- The front half of the gearbox that turns a toy cannon's rotor and guides its striker; 60,000 a year, indoors.
- Datum: the rotor's axis on the plane where the lid closes; x right seen from behind, y up, depth forward.
- Rotor hub: 6.4 mm across, turning at (0, 0), up to 0.17 N m. Its flange starts at depth 24.2.
- Gear pins, 2 mm: (21.4, 4.9), (14.6, 13.0), (4.5, 15.9), ending at depths 0.55, 3.15 and 5.75. Tooth force up to 12 N.
- Motor: 20 × 15 × 25 mm at (24.3, −5.2), flats toward the first pin, can ending at depth 22, with bearing boss and tags beyond.
- Striker: body 7.6 × 10 mm at (−11.4, 3.7), stroke 6 mm, front shoulder at most at depth 25.9. Spring 5.3 mm across, 8.5 N, seated at depth 3.
- Chest bosses: (−24, −8) and (−21.5, 20.5) at depth 23.9; (32.8, 18.8) at depth 21.5. A plain chest post, 2.6 mm across, bears on the case at (31, −13.8), depth 23.9.
- Lid: two bosses, 4.4 mm across, at (−14.4, 13.5) and (32.7, 6.8), entering this half by 1 mm. All screws are 2.2 × 6.5 mm tapping screws.
- Output wheel: 28.7 mm across at (0, 0), down to depth 1.4; its clutch, 12.5 mm across, fills the axis down to depth 21.7.

Everything this half holds lies along one direction, so one ABS moulding can form every seat without slides, and the centres stay true to each other.

The box is 23.9 mm deep with 1.6 mm walls, just behind the hub's flange. The hub runs in a 6.5 mm bore. Posts of 4 mm hold the gear pins 4 mm deep, twice their diameter.

A ring 3 mm high centres the motor's rear end. A window of 10.4 × 15 mm lets its bearing boss and tags through.

The striker slides in a 7.65 mm bore that steps down to 5.6 mm for the spring. A 5 mm web ties this tube to the side wall.

Three tubes outside the box take the screws to the chest, with 1.5 mm of plastic under each head. The third is 2.4 mm shorter, because its boss stands higher. Two more wells take the screws that hold the lid.

The part in CadQuery (millimetres):

```python
"""Cannon case.

Y is measured from the robot's sole, so the rotor's axis lies at (0, 209); in the result, depth runs toward -Z.
"""

import math
import cadquery as cq


def slope(degrees):
    return math.tan(math.radians(degrees))


def polar(radius, degrees, about=(0, 0)):
    return about[0] + radius * math.cos(math.radians(degrees)), about[1] + radius * math.sin(math.radians(degrees))


WALL = 1.7  # shells
BOSS_DRAFT = 0.6  # bosses, wells and ribs
CORNER = 0.8  # radius of the corners inside a shell
CLOSE = 0.1
SMALL = (2.2, 6.5, 1.7, 2.4, 4.6, 4.4)
SEAT = 1.5  # plastic under a screw's head
TUBE_WALL = 1.1  # round a screw well
SPIGOT = 1.0  # a boss enters the opposite tube so far and locates the halves
CANNON_Z = 209
ROTOR_WELL = 27.6  # floor behind the rotor
STRIKER_R, STRIKER_ANGLE = 12, 18  # the striker's axis about the rotor's; at rest it lies between two barrels
STRIKER_D = 7.6
STRIKER_L = 10
STRIKER_BORE = 5.6
STRIKER_STROKE = 6
MODULE = 0.5
PINION_TEETH = 10
WHEEL_TEETH = 32
CANNON_TEETH = 56
STAGE = MODULE * (PINION_TEETH + WHEEL_TEETH) / 2
PINION_W = 5
GEAR_PIN_SEAT = 4
GEAR_Z = (8.6, 6, 3.4)  # underside of each compound gear's wheel, from the motor on
MOTOR_Z = 3
CASE_DEPTH, BOX_WALL = 23.9, 1.6
HUB_D = 6.4
CANNON_FRONT = CASE_DEPTH
CANNON_PLAN = [(-16.6, 202), (-20, 222), (-12, 231), (4, 236.2), (22, 232), (36.2, 218), (37.8, 200), (36, 192.5), (-7, 192.5)]
CANNON_SCREWS = [(-14.4, 222.5, 150), (32.7, 215.8, 20)]  # each with the direction of its web to the wall
CANNON_EARS = [(-24, 201, CANNON_FRONT), (-21.5, 229.5, CANNON_FRONT), (32.8, 227.8, 21.5)]
EAR_RIBS = [(8.2, 10), (7, -42), (5.4, 225)]  # each rib's length and direction
STRIKER_FLOOR = 3  # of the striker's pocket, from the parting
STRIKER_STOP = ROTOR_WELL - WALL


def post(at, d, z0, z1, draft=BOSS_DRAFT):
    """A round boss or core pin, d across at its tip z1 and wider toward its root z0."""
    foot, way, height = cq.Vector(at[0], at[1], z0), cq.Vector(0, 0, z1 - z0), abs(z1 - z0)
    if draft:
        solid = cq.Solid.makeCone(d / 2 + height * slope(draft), d / 2, height, foot, way)
    else:
        solid = cq.Solid.makeCylinder(d / 2, height, foot, way)
    return cq.Workplane(obj=solid)


def bar(a, b, width, z0, z1, draft=BOSS_DRAFT):
    """A straight rib from a to b, true to size at its tip z1 and wider toward its root z0."""
    height = abs(z1 - z0)
    grow = 2 * height * slope(draft)
    root = cq.Plane(
        origin=((a[0] + b[0]) / 2, (a[1] + b[1]) / 2, z0),
        xDir=(b[0] - a[0], b[1] - a[1], 0),
        normal=(0, 0, z1 - z0),
    )
    return cq.Workplane(root).rect(math.dist(a, b) + grow, width + grow).extrude(height, taper=draft)


def final_stage(teeth):
    return MODULE * (PINION_TEETH + teeth) / 2


def train():
    """Centres from the motor to the output: each follows from the next by its centre distance and a direction."""
    centres = [(0, CANNON_Z)]
    for distance, turn in zip((final_stage(CANNON_TEETH), STAGE, STAGE, STAGE), (74, 344, 310, 286)):
        centres = [polar(distance, turn, centres[0])] + centres
    return centres


def bearing_of(a, b):
    return math.degrees(math.atan2(b[1] - a[1], b[0] - a[0]))


centres = train()
motor, motor_turn = centres[0], bearing_of(centres[0], centres[1])


def across_motor(half, width, z0, z1, draft=BOSS_DRAFT):
    """A block centred on the motor's axis and square to the can's flats."""
    return bar(polar(-half, motor_turn, motor), polar(half, motor_turn, motor), width, z0, z1, draft)


def motor_can(g, z0, z1):
    """The can of a 130-size motor: 20 across, 15 over the flats."""
    return post(motor, 20 + 2 * g, z0, z1).intersect(across_motor(7.5 + g, 24 + 2 * g, z0, z1))


def gearbox_form(g):
    """Drawn upward from the parting; the case is then mirrored. Its corners are round, inside and out."""
    outline = cq.Workplane("XY").polyline(CANNON_PLAN[::-1]).close()
    if g:
        outline = outline.offset2D(g, "intersection")
    return outline.extrude(CASE_DEPTH + g, taper=BOSS_DRAFT).edges("not <Z").fillet(BOX_WALL + CORNER + g)


def striker_pocket(g=0):
    """The bore for the striker's body and the narrower one for its spring, in the case; grown by g, it is their tube."""
    at = polar(STRIKER_R, 180 - STRIKER_ANGLE, (0, CANNON_Z))
    step, mouth = STRIKER_STOP - STRIKER_STROKE - STRIKER_L - 0.3, CASE_DEPTH + (-1 if g else 1)
    body = post(at, STRIKER_D + 0.05 + 2 * g, mouth, step - g, 0.5)
    return body.union(post(at, STRIKER_BORE + 2 * g, mouth, STRIKER_FLOOR - g, 0.5))


floor = CASE_DEPTH - BOX_WALL
tips = [PINION_W + 0.15 - z for z in GEAR_Z]
clear, well_d, boss_d = SMALL[3:]
tube_d = well_d + 2 * TUBE_WALL
mid_wall = gearbox_form(-BOX_WALL / 2)  # bosses and ribs end inside the wall that carries them

half = gearbox_form(0).cut(gearbox_form(-BOX_WALL))

# screw tubes, with their webs to the wall
for x, y, angle in CANNON_SCREWS:
    tube = post((x, y), tube_d - 2 * slope(BOSS_DRAFT) * 0.5, 60, 0)
    web = bar((x, y), polar(6.5, angle, (x, y)), tube_d - 0.8, 60, 0.6)
    half = half.union(tube.union(web).intersect(mid_wall))
for at in CANNON_SCREWS:
    half = (
        half.cut(post(at, well_d, 60, SEAT + SPIGOT))
        .cut(post(at, boss_d + 0.2, 0, SPIGOT))
        .cut(post(at, clear, SPIGOT, SEAT + SPIGOT, 0))
    )

# gear posts
for c, tip in zip(centres[1:4], tips):
    half = half.union(post(c, 4, floor + 0.5, tip))

# the motor's socket
half = half.union(motor_can(1.5, floor + 0.5, floor - 3))
half = half.cut(motor_can(0.1, floor - 4, 25 - MOTOR_Z + 0.05))

# the striker's tube
web = bar(*[polar(r, 180 - STRIKER_ANGLE, (0, CANNON_Z)) for r in (15, 21)], 5, floor + 0.5, 9)
half = half.union(striker_pocket(1.2)).union(web.intersect(mid_wall))

# ears for the screws that hold the cannon's gearbox to the chest
for (x, y, foot), (reach, angle) in zip(CANNON_EARS, EAR_RIBS):
    half = half.union(post((x, y), tube_d, 0, foot))
    half = half.union(bar((x, y), polar(reach, angle, (x, y)), 1.4, 0, foot))
for x, y, foot in CANNON_EARS:
    half = half.cut(post((x, y), well_d, -1, foot - SEAT)).cut(post((x, y), clear, 1, 70, 0))

# gear pins, the output's hub, the motor's opening and the striker's bore
for c, tip in zip(centres[1:4], tips):
    half = half.cut(post(c, 2.03, tip, tip + GEAR_PIN_SEAT + 0.1))
half = (
    half.cut(post(centres[-1], HUB_D + CLOSE, 30, floor - 0.5, 0))
    .cut(across_motor(5.2, 15, 30, floor - 0.5, 0))
    .cut(striker_pocket())
)

result = half.mirror("XY")
```
